Design the flexible toothed cup of a ratio 80 strain wave gear. Heights run from its mouth.

- Inside the mouth, a 49 × 8 mm flexible bearing lifts it 0.29 mm at two lobes, turning at 2,000 rpm.
- Fixed ring gear: 162 straight teeth, tips 50.9 mm, roots 52 mm, from just outside the mouth to 8.7 mm; two more teeth than the cup. Finest hob: module 0.3, 14.5°.
- Output disc: seats at 26.5 mm on a 0.2 mm diamond-coated friction shim, with a 21 H5 bore, 5.8 mm deep. Thirteen equal places on a 26.5 mm circle: a 3 mm pin at 0°, then twelve M3 screws.
- Clamp ring inside: 32 mm across, seating at 24.5 mm, with a 20.96 mm spigot 0.9 mm long.
- An 18 mm hub turns through the centre.
- Carries 82 Nm repeatedly and 120 Nm momentarily.

The cup must be stiff in torsion yet bend twice per input turn. Tempered 42CrMo4 suits that. It is turned from bar, and its 160 teeth are hobbed while the wall is still 3 mm thick, because a thin wall would give way under the hob.

The finished wall is 0.3 mm. The diaphragm thins from 0.5 mm at the 32 mm boss to 0.25 mm at 40 mm, which spreads its bending. Torsional shear there is 82,000 / (2π × 20² × 0.25) = 131 MPa. A 2 mm inner radius joins it to the wall.

At module 0.3 the reference circle is only 48 mm, so the teeth are shifted out to 51.2 mm tips. The hob's teeth must be ground 0.2 mm thinner than standard, which leaves the cup's full at their tips. The bent cup is a cone: its lift changes by 0.29 × 4 / 20.5 = 0.06 mm over half the toothed band. The gaps are therefore 0.08 mm deeper at the mouth and 0.05 mm shallower at the inner end.

The part in FreeCAD (millimetres):

```python
"""Flexspline. Drawn round, as it is cut. In place, the cam bends it out at the lobes, and in by as much between, where its teeth pass under the ring's."""

import math
import FreeCAD as App
import Part
from FreeCAD import Vector

BREAK = 0.3
PILOT_PLAY = 0.01  # off the diameter of the ground spigot, which is held to js6
GAP = 0.1  # how far the cutting shape of the tooth gaps reaches past the tips
M3_CLOSE = 3.2
COUNTERSINK = 0.3  # a side, at the mouth of the pin's hole
DOWEL_SLIP = 3.1
RATIO = 80
CUP_TEETH = 2 * RATIO
MODULE, PRESSURE_ANGLE = 0.3, 14.5
CUP_SHIFT = 4.6
THICKENING = 0.2
MOUTH_TAPER, INNER_TAPER = 0.08, 0.05  # on the radius, against the teeth over the balls
CUP_TIP_D = 51.2
RING_TIP_D = 50.9
CUP_BORE, CUP_WALL, CUP_H = 49, 0.3, 26.5
BAND_H, BAND_TAPER, MOUTH_LEAD = 8, 2.5, 0.1
DIAPHRAGM_ROOT, DIAPHRAGM, DIAPHRAGM_D, CUP_FILLET, BOSS_FILLET = 0.5, 0.25, 40, 2, 1
BOSS_D, BOSS_BORE, BOSS_T = 32, 19, 2
BOSS_PILOT_D, BOSS_PILOT_H, BOSS_RECESS = 21, 2.5, 1  # its spigot in the output disc, and the recess for the clamp ring's
BOSS_CIRCLE = 26.5
BOSS_PLACES = 13


def on_circle(diameter, count, start=0):
    """Evenly spaced places (x, y), the first at the angle start."""
    angles = [math.radians(start + 360 * k / count) for k in range(count)]
    return [(diameter / 2 * math.cos(a), diameter / 2 * math.sin(a)) for a in angles]


BOSS_DOWEL_AT = on_circle(BOSS_CIRCLE, 1)
BOSS_AT = on_circle(BOSS_CIRCLE, BOSS_PLACES)[1:]


def section(*corners):
    """The half section of a round piece, from its corners (diameter, height); a third number rounds that corner (any but the last)."""
    points = [Vector(d / 2, 0, z) for d, z, *_ in corners]
    edges = []
    at = points[-1]
    for k, corner in enumerate(corners):
        point = points[k]
        if len(corner) == 3:
            radius = corner[2]
            before = (points[k - 1] - point).normalize()
            after = (points[(k + 1) % len(points)] - point).normalize()
            half = before.getAngle(after) / 2
            start = point + before * (radius / math.tan(half))
            middle = point + (before + after).normalize() * (radius / math.sin(half) - radius)
            end = point + after * (radius / math.tan(half))
            edges.append(Part.LineSegment(at, start).toShape())
            edges.append(Part.Arc(start, middle, end).toShape())
            at = end
        else:
            edges.append(Part.LineSegment(at, point).toShape())
            at = point
    return Part.Face(Part.Wire(edges))


def half_tooth(teeth, d, shift):
    """Half the angle that an involute tooth, or a gap of a ring gear, takes up at the diameter d."""
    pressure = math.radians(PRESSURE_ANGLE)
    at_d = math.acos(MODULE * teeth * math.cos(pressure) / d)
    return math.degrees((math.pi / 2 + 2 * shift * math.tan(pressure) + THICKENING / MODULE) / teeth + math.tan(pressure) - pressure - math.tan(at_d) + at_d)


def gaps(flank, count=1, phase=0):
    """The corners of evenly spaced tooth gaps, from one flank (diameter, half angle). So small an involute is straight within 0.003."""
    corners = [on_circle(d, count, phase + side * half) for side in (-1, 1) for d, half in flank[::-side]]
    return [corner for gap in zip(*corners) for corner in gap]


def cup_gap(taper):
    """A tooth gap of the cup, cut with the hob that much further out than over the balls."""
    shift = CUP_SHIFT + taper / MODULE
    root_d = MODULE * (CUP_TEETH - 2.5 + 2 * shift)
    return gaps([(d, 180 / CUP_TEETH - half_tooth(CUP_TEETH, d, shift)) for d in (root_d, RING_TIP_D, CUP_TIP_D + 2 * GAP)])


wall_d, floor, pilot, end = CUP_BORE + 2 * CUP_WALL, CUP_H - BOSS_T, BOSS_PILOT_D - PILOT_PLAY, CUP_H + BOSS_PILOT_H
outlines = []
for z, taper in ((0, -MOUTH_TAPER), (BAND_H / 2, 0), (BAND_H + BAND_TAPER, INNER_TAPER * (1 + 2 * BAND_TAPER / BAND_H))):
    corners = [Vector(x, y, z) for x, y in cup_gap(taper)]
    outlines.append(Part.makePolygon(corners + corners[:1]))
gap = Part.makeLoft(outlines, True, True)

# The tips fall toward the band's inner end, where the lift is least.
cup = section((CUP_BORE + 2 * MOUTH_LEAD, 0), (CUP_TIP_D - 2 * BREAK, 0), (CUP_TIP_D, BREAK), (CUP_TIP_D, BAND_H / 2), (RING_TIP_D, BAND_H),
              (wall_d, BAND_H + BAND_TAPER), (wall_d, floor + DIAPHRAGM, CUP_FILLET + CUP_WALL), (DIAPHRAGM_D, floor + DIAPHRAGM),
              (BOSS_D, floor + DIAPHRAGM_ROOT, BOSS_FILLET), (BOSS_D, CUP_H), (pilot, CUP_H), (pilot, end - BREAK), (pilot - 2 * BREAK, end),
              (BOSS_BORE, end), (BOSS_BORE, floor + BOSS_RECESS), (BOSS_PILOT_D, floor + BOSS_RECESS), (BOSS_PILOT_D, floor + BREAK),
              (BOSS_PILOT_D + 2 * BREAK, floor), (CUP_BORE, floor, CUP_FILLET), (CUP_BORE, BREAK)).revolve(Vector(0, 0, 0), Vector(0, 0, 1), 360)
for x, y in BOSS_AT:
    cup = cup.cut(Part.makeCylinder(M3_CLOSE / 2, BOSS_T, Vector(x, y, floor)))
sink = DOWEL_SLIP / 2 + COUNTERSINK
for x, y in BOSS_DOWEL_AT:
    cup = cup.cut(Part.makeCylinder(DOWEL_SLIP / 2, BOSS_T, Vector(x, y, floor)))
    cup = cup.cut(Part.makeCone(0, sink, sink, Vector(x, y, CUP_H - sink)))
cup = cup.cut([gap.rotated(Vector(0, 0, 0), Vector(0, 0, 1), (180 + 360 * k) / CUP_TEETH) for k in range(CUP_TEETH)])

result = cup
Part.show(result)
```
